Sliding tray for capacitors and their switchgear, up to 22 kg complete; 2,400 a year. Datum: x from the cabinet's middle, y back from the door's face, z up from the runners' ledges.

- Runners: webs 706.2 apart, 26.2 clear height under their upper lips.
- Cabinet front frame: face at y 28, 6.3 screws at x ±368, z 13.1. Busbar gear starts at y 337.
- Four capacitor cans, 116 diameter, M12 studs at x ±148 and ±280, y 270.
- Device panel: 4.8 tapping screws from above at x 0 and ±214, y 194; screws from the front at x ±325, z 13.1.
- Stop screws hang from the runners at x ±345.5, y 130, down to z 15. They must catch the tray after about 200 of travel.
- Floor anchors at x ±280, y 85 must be reachable with a socket through the lowest tray.

Cooling air rises through the tray. It must not tip when drawn out.

Galvanised sheet, 1.9 mm, is laser cut and folded up on four sides; the zinc gives earth contact without masking.

The deck is 705 wide, 0.6 short of each runner web. The rims are 25 high in 26.2 of room, so the runner's upper lip holds the tray level when it is drawn out. The rear rim, at y 335, also meets the stop screws. Two 25 mm rims alone would carry 22 kg across 705 at about 48 MPa, and the deck adds to that.

The front rim is widened to 750, so that its ends land on the cabinet's frame and take the two fixing screws.

Thirteen slots of 20 x 100 in front and three of 20 x 90 between the cans pass the air. Two windows, 36 x 100, at x ±280 let a socket through to the anchors. Stud holes are 13; the panel's screws cut their own thread in 3.8 holes.

The part in CadQuery (millimetres):

```python
"""Tray."""

import cadquery as cq

RACK = 1.9
CLEAR = {3: 3.4, 4: 4.5, 5: 5.5, 6: 6.6, 8: 9, 10: 11, 12: 13.5}  # clearance holes
PILOT = {3.5: 2.8, 4.2: 3.3, 4.8: 3.8, 6.3: 4.9}  # holes for tapping screws
BODY_Y = 28  # front of the shell
ANCHORS = [(s * x, y) for s in (-1, 1) for x, y in ((280, 85), (240, 370))]  # under wide slots of the trays, and behind the trays
WEB_ROW_X = 368
RUNNER_H = 30
TRAY_X, TRAY_FRONT, TRAY_REAR, TRAY_RIM, TRAY_EAR = 352.5, BODY_Y - RACK, 335, 25, 375
EAR_UP = RUNNER_H / 2 - 2 * RACK
CAN_X = (-280, -148, 148, 280)
CAN_Y = 270
PANEL_Y = 180
PANEL_SCREWS = [(x, PANEL_Y + 14) for x in (-214, 0, 214)]
LIP_SCREW_X = 325


def channel(plane, u0, u1, height, t):
    """The closed section of a sheet with a flange bent up at both ends; the sizes are outside ones."""
    return (
        plane.moveTo(u0, height)
        .lineTo(u0, 2 * t)
        .tangentArcPoint((u0 + 2 * t, 0), relative=False)
        .lineTo(u1 - 2 * t, 0)
        .tangentArcPoint((u1, 2 * t), relative=False)
        .lineTo(u1, height)
        .lineTo(u1 - t, height)
        .lineTo(u1 - t, 2 * t)
        .tangentArcPoint((u1 - 2 * t, t), relative=False)
        .lineTo(u0 + 2 * t, t)
        .tangentArcPoint((u0 + t, 2 * t), relative=False)
        .lineTo(u0 + t, height)
        .close()
    )


def pads(points, w, h, r):
    """Rounded rectangles through the thickness of the web."""
    return cq.Workplane("XY").pushPoints(points).rect(w, h).extrude(RACK).edges("|Z").fillet(r)


edge = TRAY_X - 2 * RACK
near, far = TRAY_FRONT + 2 * RACK, TRAY_REAR - 2 * RACK

# web with the side flanges, then with the front and rear flanges
sides = channel(cq.Workplane("XZ", origin=(0, far, 0)), -TRAY_X, TRAY_X, TRAY_RIM, RACK).extrude(far - near)
ends = channel(cq.Workplane("YZ"), TRAY_FRONT, TRAY_REAR, TRAY_RIM, RACK).extrude(edge, both=True)

# front leg, widened by the ears
ears = cq.Workplane("XY", origin=(-TRAY_EAR, TRAY_FRONT, 2 * RACK)).box(
    2 * TRAY_EAR, RACK, TRAY_RIM - 2 * RACK, centered=False
)

tray = sides.union(ends).union(ears)

tray = (
    tray.copyWorkplane(cq.Workplane("XY", origin=(0, 0, RACK)))
    .pushPoints([(x, CAN_Y) for x in CAN_X])
    .hole(13, RACK)  # M12 can studs
    .pushPoints(PANEL_SCREWS)
    .hole(PILOT[4.8], RACK)
)

tray = (
    tray.cut(pads([(40 * k, 110) for k in range(-6, 7)], 20, 100, 5))  # air
    .cut(pads([(x, 110) for x, _ in ANCHORS[::2]], 36, 100, 5))  # a socket reaches the front anchors
    .cut(pads([(40 * k, CAN_Y - 5) for k in range(-1, 2)], 20, 90, 5))
)

tray = (
    tray.copyWorkplane(cq.Workplane("XZ", origin=(0, TRAY_FRONT, 0)))
    .pushPoints([(s * WEB_ROW_X, RACK + EAR_UP) for s in (-1, 1)])
    .hole(7, RACK)
    .pushPoints([(s * LIP_SCREW_X, RACK + EAR_UP) for s in (-1, 1)])
    .hole(CLEAR[5], RACK)
)

result = tray
```
